- A springy feeler that stands up from a toy robot's back, through its lid, and shows above its head.
- Fixed by one 2.3 mm screw with a 4.4 mm head, on a flat round boss 5.4 mm across. Datum: the boss's top on the screw's axis.
- It passes a slot in the lid about 60 mm up. The slot is 15 mm wide, centred 1.4 mm to the left, and runs from about 2 to 23 mm behind the axis. The lid rocks 5 degrees each way.
- It should show at least 25 mm above the lid and end below 115 mm.
- Children of eight handle it: no bare end may point up or out.
- Indoor use; 50,000 needed yearly.

A feeler that springs and is held by one screw can be a single length of wire. I take 0.8 mm drawn spring wire, bought ready zinc coated and bent in one pass on a wire former. Mild steel is too soft for a feeler that children push about: at a yield of 235 MPa the foot would bear only 12 N mm, which is 0.13 N at the top, so a push of more than about 10 mm there would leave it bent. Spring wire yields at over 1,200 MPa and springs back from about five times as far; the former must overbend it to reach its shape.

It starts with an eye of 1.7 mm mean radius, which leaves 2.6 mm inside for the screw and lies under its head. A short straight then carries the stem about 5 mm behind the axis, clear of the head and the screwdriver. The stem rises 53 mm, leaning back 6 degrees toward the middle of the slot.

Above it comes a coil of two and a quarter turns. At 11.6 mm outside it fits the 15 mm slot, and its open pitch of 14 mm gives 31 mm of height, which is most of what shows. The wire ends in a small loop of 2 mm radius, so the cut end is turned in. The top is about 96 mm above the boss.

The model, in build123d:

```python
"""Support wire. The origin is on the screw's axis, at the middle of the wire's thickness: 0.4 mm above the boss's top. x is to the right, y to the rear, z up."""

from build123d import *

WIRE_D = 0.8  # drawn spring wire, bought ready zinc coated
WIRE_EYE_R = 1.7
WIRE_BEND_R = 2
COIL_R, COIL_PITCH, COIL_TURNS, COIL_LEAN, STEM_L, LOOP_R = 5.4, 14, 2.25, 6, 53.2, 2
WIRE_START = (0, WIRE_EYE_R, 0)
WIRE_STEPS = [
    ("BEND", 135, WIRE_EYE_R), ("BEND", 135, WIRE_EYE_R), ("FEED", 3), ("TURN", 90), ("BEND", 90 - COIL_LEAN, WIRE_BEND_R), ("FEED", STEM_L),
    ("TURN", -90), ("BEND", 90, WIRE_BEND_R), ("TURN", -90), ("BEND", 360 * COIL_TURNS, COIL_R, -COIL_PITCH),
    ("TURN", -65), ("BEND", 55, WIRE_BEND_R), ("FEED", 5), ("TURN", -65), ("BEND", 40, WIRE_BEND_R), ("TURN", 180), ("BEND", 150, LOOP_R), ("BEND", 150, LOOP_R)]


def wire_path():
    at, heading, toward, path = Vector(WIRE_START), Vector(-1, 0, 0), Vector(0, -1, 0), []
    for step, size, *bend in WIRE_STEPS:
        if step == "TURN":
            toward = toward.rotate(Axis((0, 0, 0), heading), size)
            continue
        if step == "FEED":
            path.append(Edge.make_line(at, at + heading * size))
        else:
            radius, pitch = (*bend, 0)[:2]
            centre, axis = at + toward * radius, heading.cross(toward)
            if pitch:
                path.append(Plane(centre, -toward, -axis) * Edge.make_helix(-pitch, -pitch * size / 360, radius, lefthand=True))
            else:
                path.append(Edge.make_circle(radius, Plane(centre, -toward, axis), 0, size))
            heading, toward = (v.rotate(Axis((0, 0, 0), axis), size) for v in (heading, toward))
        at = path[-1] @ 1
    return path


runs = wire_path()
coil = max(range(len(runs)), key=lambda k: runs[k].length)
for k in (coil - 1, coil + 1):  # the bends at both ends of the coil ease into its pitch
    runs[k] = Edge.make_spline([runs[k] @ 0, runs[k] @ 1], [runs[k - 1] % 1, runs[k + 1] % 0])
with BuildPart() as wire:
    with BuildSketch(Plane(WIRE_START, z_dir=runs[0] % 0)):
        Circle(WIRE_D / 2)
    sweep(path=Wire(runs))

result = wire.part
```
